- Foot of a satellite antenna's mast on a drone that is handled roughly.
- Heights count from the middle of the lug it stands in. The lug has a Ø10 bore, from -8 to +8 mm, and the stub is bonded there.
- The mast above ends in a collar with an M12 × 1 thread, 14 mm long. The collar sits down at 49 mm, and the mast's tube starts at 63 mm.
- A 2.8 mm antenna lead runs down the middle and leaves below through a grommet for a 6 mm bore.
- Worst load: a 50 N knock at the antenna's top, 234 mm up.
- Outdoors, wet. 600 are needed yearly.

A knock of 50 N at 234 mm gives 50 × 226 = 11.3 N m where the stub enters its lug. The lug's bore allows a 9.9 mm spigot, and the lead needs a 6 mm hole, which leaves 82 mm³ of section modulus and a stress of 137 MPa. The corner there raises it further, so I use 7075-T6 for its higher strength.

The spigot is 16 mm long and fills the bore, with 0.1 mm on the diameter for adhesive. A shoulder sets the height without a jig. Above it the stem is 13 mm thick up to 49 mm, where a step 0.5 mm proud of the thread seats the collar. The M12 thread runs from 2 mm above it to 63 mm, so the mast can be replaced while the bonded stub stays. The collar's thread can't pass a plain Ø12, which would stop the collar 2 mm above its seat, so the 2 mm below the thread are a groove of Ø10.4, from 49 to 51 mm. The knock gives 50 × 185 = 9.25 N m at the groove, on 98 mm³: 94 MPa, less than at the spigot.

Everything is concentric, so it is turned. The hole is drilled half way from each end to keep it from wandering.

The part in build123d (millimetres):

```python
"""Mast stub."""

from build123d import *

BOND = 0.1  # play on the diameter of a bonded tube
LEAD_IN = 0.5
STUB_D, STUB_SPIGOT, STUB_FOOT, STUB_SHOULDER, STUB_TOP, MAST_BORE = 13, 10, -8, 8, 63, 6
COLLAR_Z = 49
RELIEF_D, RELIEF_W = 10.4, 2  # groove below the M12 thread, so that the collar reaches its seat


def turn(profile, mode=Mode.ADD):
    """Revolves a profile of (radius, z) about z."""
    with BuildSketch(Plane.XZ) as sketch:
        Polygon(*profile, align=None)
    revolve(sketch.sketch, Axis.Z, mode=mode)


spigot = (STUB_SPIGOT - BOND) / 2
with BuildPart() as stub:
    turn([(MAST_BORE / 2, STUB_FOOT), (spigot - LEAD_IN, STUB_FOOT), (spigot, STUB_FOOT + LEAD_IN), (spigot, STUB_SHOULDER), (STUB_D / 2, STUB_SHOULDER), (STUB_D / 2, COLLAR_Z), (RELIEF_D / 2, COLLAR_Z), (RELIEF_D / 2, COLLAR_Z + RELIEF_W), (6, COLLAR_Z + RELIEF_W), (6, STUB_TOP - 0.7), (5.3, STUB_TOP), (MAST_BORE / 2, STUB_TOP)])

result = stub.part
```
